An inspection drone needs a weather cover over the electronics on its flat deck, 200 a year. Measured from the deck's centre and top face, the deck's edge runs 0.5 mm inside a line through (±207, ±32), (±172, ±58), (±158, ±151), (±91, ±184) and (±70, ±217), with rounded corners. A foam strip 5 mm wide and 3 mm thick lies along that edge. Eight M3 threaded supports stand on the deck: four 10 mm high at (±158, ±71), four 30 mm high at (±85, ±177). The tallest device is a satellite receiver, 60 mm across and 66 mm high, at (0, −108); it must receive through the cover. The other devices and their leads stay below 30 mm; the devices stand within (±84, ±158), and only leads lower than 15 mm reach beyond that, by up to 15 mm. The cover meets rain, sun and propeller wash, and comes off for service.

A light, radio-transparent shell in these numbers suits vacuum forming, which needs one tool. I choose ASA for its resistance to sunlight. The 2 mm sheet thins to about 1.7 mm. It is formed over a raised tool, so the inside, which has to meet the supports, is the accurate face. The side walls have 3° of draft to release.

The rim ends 2 mm above the deck, so the eight screws squeeze the 3 mm foam by a third. A raised spine peaks about 84 mm above the deck and leaves some 10 mm over the receiver; around it the roof falls towards the rim. Creases along the flanks stiffen the thin sheet. I leave the spine's peak a plain edge: a seam across it, a groove 0.8 mm wide and 0.4 mm deep, would be only decoration, and is too fine for a 1.7 mm sheet to take from the tool. At the low supports the edge is a flat brim. At the tall ones the roof slopes, so I sink level seats into it for the screw heads. The holes are 3.4 mm and are drilled in a jig after trimming.

The part in build123d (millimetres):

```python
"""Canopy. Z = 0 is the deck's underside, 2 mm below the top face that the brief measures from."""

import functools
import math
from build123d import *

CLEAR = {3: 3.4, 4: 4.5}
DECK_T = 2
BODY_CORNERS = [(207, 32, 18), (172, 58, 20), (158, 151, 16), (91, 184, 14), (70, 217, 14)]  # one quarter: x, y, radius
SIDE_POST = (158, 71)
END_POST = (85, 177)
CANOPY_WALL = 1.7  # what is left of a 2 mm sheet
CANOPY_DRAFT = 3
SEAL_T = 3
SEAL_SQUEEZE = 1
RIM_Z = DECK_T + SEAL_T - SEAL_SQUEEZE
CANOPY_EDGE_R = 3.5
CREASE_R = 5
SIDE_STANDOFF = 10
END_STANDOFF = 30
BRIM_Z = DECK_T + SIDE_STANDOFF + CANOPY_WALL
SEAT_Z, SEAT_R = DECK_T + END_STANDOFF + CANOPY_WALL, 4
CREASE_W = 8
ROOF_ROWS = [  # y, edge of the band (x, z), knee (x, z), crease (x, z), z under the crease, x of the brim
    (0, 66, 72, 84, 48, 104, 35, 27, 149),
    (56, 66.5, 69, 84.5, 46, 107.5, 34, 26.5, 149),
    (112, 69, 59.5, 87, 41, 118, 31, 24.5, 152),
    (168, 77, 43.5, 95, 32, 136, 25, 20.5, 164),
    (224, 93, 21, 111, 18, 162, 16, 14.5, 196),
]
SPINE_TOP = [(20, -174, 14), (48, -102, 16), (23, 10, 60), (22, 100, 14)]  # one half: x, y, radius
SPINE_FOOT = [(33, -197, 28), (85, -108, 26), (70, 10, 60), (40, 104, 24)]
SPINE_TOP_Z, SPINE_TOP_SLOPE = 85, 2.5  # at y = 0
SPINE_FOOT_Z, SPINE_FOOT_SLOPE = 48, 6.5
SPINE_PEAK_Y, SPINE_RAMP = 15, 17  # the peak is a plain edge: the sheet wouldn't take a fine seam


def outline(corners, plane=Plane.XY):
    """A closed sketch through corners (u, v) or (u, v, radius)."""
    if sum(a[0] * b[1] - a[1] * b[0] for a, b in zip(corners, corners[1:] + corners[:1])) < 0:
        corners = corners[::-1]
    with BuildSketch(plane) as sketch:
        Polygon(*[corner[:2] for corner in corners], align=None)
        for u, v, *radius in corners:
            if radius:
                fillet(sketch.vertices().sort_by_distance((u, v, 0))[0], radius[0])
    return sketch.sketch


def both_sides(half):
    """The corners of a right half, followed by their mirror image."""
    return half + [(-u, *rest) for u, *rest in half[::-1]]


def four(x, y):
    return [(x, y), (-x, y), (-x, -y), (x, -y)]


ON_BASE = (Align.CENTER, Align.CENTER, Align.MIN)
POSTS = four(*SIDE_POST) + four(*END_POST)


def body_outline(inset=0.0, z=0.0):
    with BuildSketch(Plane.XY.offset(z)) as sketch:
        add(outline(both_sides([(x, -y, r) for x, y, r in BODY_CORNERS[::-1]] + BODY_CORNERS)))
        if inset:
            offset(amount=-inset)
    return sketch.sketch


def roof_section(row, side, wall):
    y, band_x, band_z, knee_x, knee_z, crease_x, crease_z, step_z, brim_x = row
    corners = [(brim_x, BRIM_Z), (crease_x + CREASE_W, step_z), (crease_x, crease_z), (knee_x, knee_z), (band_x, band_z)]
    edge = BODY_CORNERS[0][0] + 15
    with BuildSketch(Plane.XZ.offset(-side * y)) as sketch:
        add(outline(both_sides([(edge, -30), (edge, BRIM_Z)] + [(x, z, CREASE_R * (4 if x in (knee_x, brim_x) else 1)) for x, z in corners])))
        if wall:
            offset(amount=-wall, kind=Kind.INTERSECTION)
    return sketch.sketch


def spine_section(half, z, slope, wall):
    with BuildSketch(Plane.XY.rotated((slope, 0, 0)).move(Pos(0, 0, z - wall))) as sketch:
        add(outline(both_sides(half)))
        if wall:
            offset(amount=-wall / 2)
    return sketch.sketch


def spine(wall):
    """The raised cover of the satellite antenna; behind its peak it runs out into the band."""
    peak_z = SPINE_TOP_Z + SPINE_PEAK_Y * math.tan(math.radians(SPINE_TOP_SLOPE)) - wall
    with BuildPart() as boss:
        loft([spine_section(SPINE_FOOT, SPINE_FOOT_Z, SPINE_FOOT_SLOPE, wall), spine_section(SPINE_TOP, SPINE_TOP_Z, SPINE_TOP_SLOPE, wall)], ruled=True)
        fillet(boss.faces().filter_by(GeomType.PLANE).sort_by(Axis.Z)[-1].edges(), CREASE_R - wall)
        split(bisect_by=Plane.XY.rotated((-SPINE_RAMP, 0, 0)).move(Pos(0, SPINE_PEAK_Y, peak_z)), keep=Keep.BOTTOM)
    return boss.part


@functools.cache
def canopy_body(wall=0.0, below=0.0):
    """The canopy as a solid, less a wall all round, and carried on below its rim."""
    lean, top = math.tan(math.radians(CANOPY_DRAFT)), SPINE_TOP_Z
    rows = [(row, -1) for row in ROOF_ROWS[:0:-1]] + [(row, 1) for row in ROOF_ROWS]
    with BuildPart() as body:
        loft([roof_section(row, side, wall) for row, side in rows])
        extrude(body_outline(wall - below * lean, -below), amount=top + below, taper=CANOPY_DRAFT, mode=Mode.INTERSECT)
        skirt = [face for face in body.faces() if abs(face.bounding_box().min.Z + below) < 0.1]
        fillet([edge for face in skirt for edge in face.edges() if edge.bounding_box().min.Z > 1], CANOPY_EDGE_R - wall)
        add(spine(wall))
        with Locations(*[(x, y, SEAT_Z - wall) for x, y in four(*END_POST)]):
            Cone(SEAT_R + wall / 2, SEAT_R + wall / 2 + 8, 12, align=ON_BASE, mode=Mode.SUBTRACT)  # level seats for the screws
    return body.part


with BuildPart() as canopy:
    add(canopy_body())
    add(canopy_body(CANOPY_WALL, 10), mode=Mode.SUBTRACT)
    split(bisect_by=Plane.XY.offset(RIM_Z))
    with BuildSketch():
        with Locations(*POSTS):
            Circle(CLEAR[3] / 2)
    extrude(amount=SPINE_TOP_Z, mode=Mode.SUBTRACT)

result = canopy.part
```
